Half of a toy clockwork's housing, holding the mainspring and one end of the gear arbors. Datum: winding axis at x = y = 0, y up, z toward the knob.

- Partition lies on this part at z = −0.8; the gear case begins at z = 0.2.
- Gear case: 1.28 mm sockets, 3.0 deep, at (−7.9, −14.5), (5.8, 5.8), (−5.8, 5.8), (7.9, −6.6). Catches at x = ±7.5, y = 0 stand out 0.45 mm, with square faces at z = 3.75.
- Mainspring: strip 3.0 mm wide, needing a room 12.4 mm across. Its end bump reaches 6.95 mm from the axis. It must hold in running and slip at 7 to 8 N mm.
- Arbor nose: z = −3.4, pushed with up to 30 N. Shaft 1.5 mm.
- Pivots: 2.0 mm at (0, −8.3); 1.0 mm at (4.58, −11.16), (−0.10, −12.24), (−3.81, −11.45). On the last three, inside this part, move a gear 7.7 mm across, an escape wheel 5.2 mm across and a pawl that reaches 3.2 mm from its pivot, but 3.8 mm at its tail, which points away from the escape wheel and swings 20° each way.
- Cradle: 19.3 mm gap in x, seat at y = −16.2. Its two hooks, at y = −4.95, reach in to x = ±9.1 over the case's shoulders.
- A leg swings beyond z = −5.2, up to y = 4.5; the body's arm is at z = −14.5, y = 6.
- 100,000 yearly.

Pivot holes, spring room and housing can come out of one mould, so this is an ABS moulding with 1 mm walls and 0.6° draft.

The chamber is 3.2 mm deep, leaving the strip 0.1 mm each side. Four notches in its wall take the spring's bump. Each has one steep flank that holds the bump in running, and a 35° ramp on the other side. The slip torque needs a test.

A boss rises 0.5 mm from the floor to meet the arbor's nose. The 30 N bears on a ring 2.0 to 2.5 mm across, which gives 17 MPa. A tongue 6 × 1.4 mm runs out to z = −14.3, so the tin arm backs the case up 0.2 mm later.

Four 1.3 mm pins locate the layers. Two latches, 5.3 mm wide, hook over the catches and do the holding. Their windows narrow toward the bar at 3°, so the mould can shut through them without a slide.

The model, in build123d:

```python
"""Spring case. The spring's notched chamber with a lead-in at its mouth and a thrust boss on its floor, the room of the governor, four pins and two latches."""

import math
from build123d import *

SHAFT_D = 1.5
DRAFT, LEAD, PLAY = 0.6, 0.2, 0.1  # of mouldings; lead-in chamfers; on a running diameter and at each end of an arbor
SHUT_OFF = 3  # lean of the edges along which a mould's two halves shut on each other
VESTIGE = 0.5  # room for what is left of a gate
WALL, CASE_X = 1.0, 5.0  # the closed case's outer faces lie at plus and minus CASE_X, this half's at minus
FLOOR_X = CASE_X - WALL
SPRING_W, SPRING_T = 3.0, 0.1
PART_LO = -FLOOR_X + SPRING_W + 2 * PLAY  # faces of the partition
CASE_TOP, CASE_SHOULDER, CASE_BOTTOM = 7.5, -5.0, -16.2  # from the winding shaft
CASE_NARROW, CASE_WIDE, CASE_R, SHOULDER_R = 7.5, 9.6, 1.6, 0.4  # half widths in x, corners
CHAMBER_R = 6.2
ROOM_R = 0.6
FLOOR_R = 0.3
THRUST_D = 2.6  # a boss on the spring case's floor takes a push on the knob, and keeps the gate on the arbor's nose clear of the floor
PIN_D = 1.3
PIN_L = 3.4
BOSS_D = 3.0
HOLE_PIN = (-7.9, -14.5)
SLOT_PIN = (5.8, 5.8)
FREE_PINS = [(-5.8, 5.8), (7.9, -6.6)]
PINS = [HOLE_PIN, SLOT_PIN, *FREE_PINS]
LATCH_W, LATCH_WINDOW, LATCH_T, LATCH_BAR, LATCH_ROOT, LATCH_GAP = 5.3, 2.7, 1.3, 1.2, 2.0, 0.05
WINDOW_GROOVE = 0.2  # each window runs on down the case's wall
CATCH_X = CASE_X - LATCH_BAR - LATCH_GAP
BRACE_W, BRACE_T, BRACE_UP, BRACE_X = 6.0, 1.4, 6.1, 14.3  # a push on the knob goes through this tongue into the arm
MODULE = 0.3
CAM_TEETH = 28
MID_PINION = 8
MID_TEETH = 24
ESCAPE_PINION = 8
CAM_DROP, TO_CAM, TO_MID, TO_ESCAPE, TO_PAWL = 8.3, -90, -32, 193, 168  # below the winding shaft; the way from each arbor to the next
PAWL_REACH = 3.8
PIVOT_D = 1.0
CAM_SHAFT_D = 2.0
CAM_WAIST_D = 2.2
BEND_R = 0.45
COIL_OUT = CHAMBER_R - SPRING_T
BUMP_RISE = 80
SEATS, SEAT_ANGLE, SEAT_R, SEAT_FLANK, SEAT_RAMP, SEAT_EDGE_R = 4, 45, 0.55, 75, 35, 0.2  # the notches; their flanks are measured from the wall


def polar(r, angle):
    return Vector(r * math.cos(math.radians(angle)), r * math.sin(math.radians(angle)))


WIND_AT = Vector(0, 0)
CAM_AT = WIND_AT + polar(CAM_DROP, TO_CAM)
MID_AT = CAM_AT + polar(MODULE * (CAM_TEETH + MID_PINION) / 2, TO_MID)
ESCAPE_AT = MID_AT + polar(MODULE * (MID_TEETH + ESCAPE_PINION) / 2, TO_ESCAPE)
PAWL_AT = ESCAPE_AT + polar(PAWL_REACH, TO_PAWL)
BUMP_AT = Vector(COIL_OUT + BEND_R, 0) + polar(2 * BEND_R, 180 - BUMP_RISE)  # centre of the bump's crest, with the tail ending on +x


def level(z):
    return Plane.XY.offset(z)


def turned(profile):
    """A body of revolution about z through the (radius, z) corners of its outside."""
    with BuildPart(mode=Mode.PRIVATE) as part:
        with BuildSketch(Plane.XZ):
            Polygon((0, profile[0][1]), *profile, (0, profile[-1][1]), align=None)
        revolve(axis=Axis.Z)
    return part.part


def bore(d, mouth, end):
    """The tool for a hole from z = mouth to z = end, with a lead-in at its mouth."""
    return turned([(d / 2 + LEAD, mouth), (d / 2, mouth + math.copysign(LEAD, end - mouth)), (d / 2, end)])


def case_outline():
    side = [(CASE_WIDE, CASE_BOTTOM), (CASE_WIDE, CASE_SHOULDER), (CASE_NARROW, CASE_SHOULDER), (CASE_NARROW, CASE_TOP)]
    with BuildSketch(mode=Mode.PRIVATE) as outline:
        Polygon(*side, *[(-x, y) for x, y in side[::-1]], align=None)
        bottom, shoulders, top = outline.vertices().group_by(Axis.Y)
        fillet(bottom + top, CASE_R)
        fillet(outline.vertices().filter_by_position(Axis.Y, CASE_SHOULDER - PLAY, CASE_SHOULDER + PLAY), SHOULDER_R)
    return outline.sketch


def train_room():
    """The inside of the case's wide lower part, clear of the bosses of its pins."""
    with BuildSketch(mode=Mode.PRIVATE) as room:
        with Locations((0, (CASE_SHOULDER + CASE_BOTTOM) / 2)):
            Rectangle(2 * (CASE_WIDE - WALL), CASE_SHOULDER - CASE_BOTTOM - 2 * WALL)
        fillet(room.vertices().filter_by(lambda v: min(math.dist((v.X, v.Y), pin) for pin in PINS) > BOSS_D), ROOM_R)
        with Locations(*PINS):
            Circle(BOSS_D / 2, mode=Mode.SUBTRACT)
    return room.sketch


def brace(side):
    """A tongue from the case's outer face to the inside of the arm."""
    with BuildPart(mode=Mode.PRIVATE) as part:
        with BuildSketch(level(side * CASE_X)):
            with Locations((0, BRACE_UP)):
                RectangleRounded(BRACE_W, BRACE_T, FLOOR_R)
        extrude(amount=side * (BRACE_X - CASE_X), taper=DRAFT)
    return part.part


def chamber():
    """The spring's room. Each notch has a steep flank, which holds the spring's bump until the last coil is pulled off the wall."""
    apex = Vector(BUMP_AT.length, 0) + polar(SEAT_R / math.cos(math.radians(SEAT_FLANK + SEAT_RAMP) / 2), (SEAT_RAMP - SEAT_FLANK) / 2)
    with BuildSketch(mode=Mode.PRIVATE) as notch:
        Polygon(apex, apex + polar(CHAMBER_R / 2, 90 + SEAT_RAMP), apex + polar(CHAMBER_R / 2, 270 - SEAT_FLANK), align=None)
        fillet(notch.vertices().sort_by(Axis.X)[-1], SEAT_R)
    with BuildSketch(mode=Mode.PRIVATE) as room:
        Circle(CHAMBER_R)
        with PolarLocations(0, SEATS, SEAT_ANGLE):
            add(notch.sketch)
        fillet(room.vertices().filter_by(lambda v: math.hypot(v.X, v.Y) < CHAMBER_R + PLAY / 2 and min(abs(v.X), abs(v.Y)) > PLAY), SEAT_EDGE_R)
    return room.sketch


def latch_windows():
    """The tool for the window of each latch. It narrows from the case's rim to the bar, and runs on as a shallow groove between the latch's roots."""
    with BuildPart(mode=Mode.PRIVATE) as part:
        with BuildSketch(level(PART_LO)) as rim:
            with GridLocations(2 * (CASE_NARROW + LATCH_GAP + LATCH_T / 2), 0, 2, 1):
                Rectangle(LATCH_T + 2 * (LATCH_GAP + WINDOW_GROOVE), LATCH_WINDOW)
        extrude(amount=CATCH_X + LATCH_GAP - PART_LO, taper=SHUT_OFF)
        extrude(rim.sketch, amount=-CASE_X - PART_LO, taper=-DRAFT)
    return part.part


with BuildPart() as part:
    with BuildSketch(level(PART_LO)):
        add(case_outline())
    extrude(amount=-CASE_X - PART_LO, taper=DRAFT)
    with BuildSketch(level(PART_LO)):
        add(train_room())
        Circle(CHAMBER_R + WALL, mode=Mode.SUBTRACT)
        with Locations(CAM_AT):
            Circle(CAM_WAIST_D / 2 + 1.5 * PLAY)
        add(chamber())
    extrude(amount=-FLOOR_X - PART_LO, taper=DRAFT, mode=Mode.SUBTRACT)
    add(turned([(CHAMBER_R + LEAD, PART_LO), (CHAMBER_R - LEAD, PART_LO - 4 * LEAD)]), mode=Mode.SUBTRACT)
    add(brace(-1))
    add(turned([(THRUST_D / 2, -FLOOR_X), (THRUST_D / 2 - PLAY / 2, VESTIGE - FLOOR_X)]))
    add(bore(SHAFT_D + PLAY, VESTIGE - FLOOR_X, -CASE_X), mode=Mode.SUBTRACT)
    for at, d in ((CAM_AT, CAM_SHAFT_D), (MID_AT, PIVOT_D), (ESCAPE_AT, PIVOT_D), (PAWL_AT, PIVOT_D)):
        with Locations(at):
            add(bore(d + PLAY, -FLOOR_X, -CASE_X), mode=Mode.SUBTRACT)
    with Locations(*PINS):
        add(turned([(PIN_D / 2, PART_LO), (PIN_D / 2, PART_LO + PIN_L - LEAD), (PIN_D / 2 - LEAD, PART_LO + PIN_L)]))
    latch = CASE_NARROW + LATCH_GAP + LATCH_T / 2
    with BuildSketch(level(PART_LO)):
        with GridLocations(2 * (latch - LATCH_T / 4), 0, 2, 1):
            Rectangle(1.5 * LATCH_T, LATCH_W)
    extrude(amount=-LATCH_ROOT)
    with BuildPart() as loops:
        with BuildSketch(level(PART_LO)):
            with GridLocations(2 * latch, 0, 2, 1):
                Rectangle(LATCH_T, LATCH_W)
        extrude(amount=CASE_X - PART_LO, taper=DRAFT)
        chamfer(loops.edges().group_by(Axis.Z)[-1].filter_by(Axis.Y).sort_by(Axis.X)[1:3], 2 * LEAD)
    add(latch_windows(), mode=Mode.SUBTRACT)

result = part.part
```
